- Holds and guides the sprung tensioner of a cable loom below a mast's cross tube.
- Datum: the loom's upright axis, at the level of the tube's flat underside.
- The tube lies 66 to 126 mm behind the axis, with a control box against its back. Its corners are rounded to 12 mm, so its underside is flat from 78 to 114. It has two M6 threads, 84 and 108 behind, in a 6 mm wall.
- The tensioner is a plastic sleeve, 15.7 in diameter, that slides 50 mm up and down. Its 19 mm shoulder stops against the bracket's underside, a clip against its top.
- A 24 mm spring pushes up on the underside with 20 to 46 N.
- A lifting chain passes beside it, its edge 15.8 from the axis.
- It must come off when the mast is drawn. 200 a year.

With 46 N at most, strength hardly matters; the bracket has to guide a sleeve and reach past the tube. A straight piece of S235 flat bar, 25 × 12 and 137 long, does it with a saw and a drill.

The 12 mm thickness gives the sleeve a guide three quarters as long as its diameter. The hole is reamed to 16, for 0.3 mm of play. The play in the bar's screw holes lets it swing 0.3 + 84 × 0.6 / 24 = 2.4 mm sideways at the axis. A 30 mm bar would leave a 3 mm ring round the spring's seat, but pass the chain with only 0.8 mm to spare when square, so it could rub on the lifting chain. The 25 mm bar leaves 3.3 mm to the chain, 0.9 mm at full swing, and still 0.5 mm round the spring. Its front end lies half its width ahead of the axis, so at 140 long it would run back to 127.5, into the control box; at 137 it ends 1.5 mm short of it.

Two 6.6 mm holes, 84 and 108 behind the axis, take M6 screws from below, so the bracket drops off without touching the tube. The bar runs back to 124.5, but the tube's flat ends at 114, so it bears only 6 mm behind the rear screw. That is enough, as the spring presses the bar up against the front of the flat.

Where the tube's flat begins, the bending stress is 46 N × 78 mm / 600 mm³ = 6 MPa.

CAD program (build123d, mm):

```python
"""Loom bracket. Reaches out from under the top cross tube; the origin is the tensioner's axis on its top."""

from build123d import *

PLATE = 8
WALL_Y = 432
POST_Y = WALL_Y + PLATE
CROSS = (60, 80)
LOOM_BRACKET = (25, 137, 12)  # at 30 wide it could swing against the lifting chain
LOOM_BRACKET_HOLES = (0, 24)
TENSION_D = 16
CHAIN_R = 56
PULLEY_Y = 562
SIDES = (1, -1)


def grid(pitch, centre=(0, 0)):
    """The corners of a hole pattern; two holes where one pitch is 0."""
    return sorted({(centre[0] + i * pitch[0] / 2, centre[1] + j * pitch[1] / 2) for i in SIDES for j in SIDES})


LOOM_BRACKET_SCREWS = grid(LOOM_BRACKET_HOLES, (0, POST_Y - CROSS[0] / 2 - PULLEY_Y + CHAIN_R))

with BuildPart() as bracket:
    with Locations((0, LOOM_BRACKET[0] / 2, 0)):
        Box(*LOOM_BRACKET, align=(Align.CENTER, Align.MAX, Align.MAX))
    Hole(TENSION_D / 2)
    with Locations(LOOM_BRACKET_SCREWS):
        Hole(6.6 / 2)

result = bracket.part
```
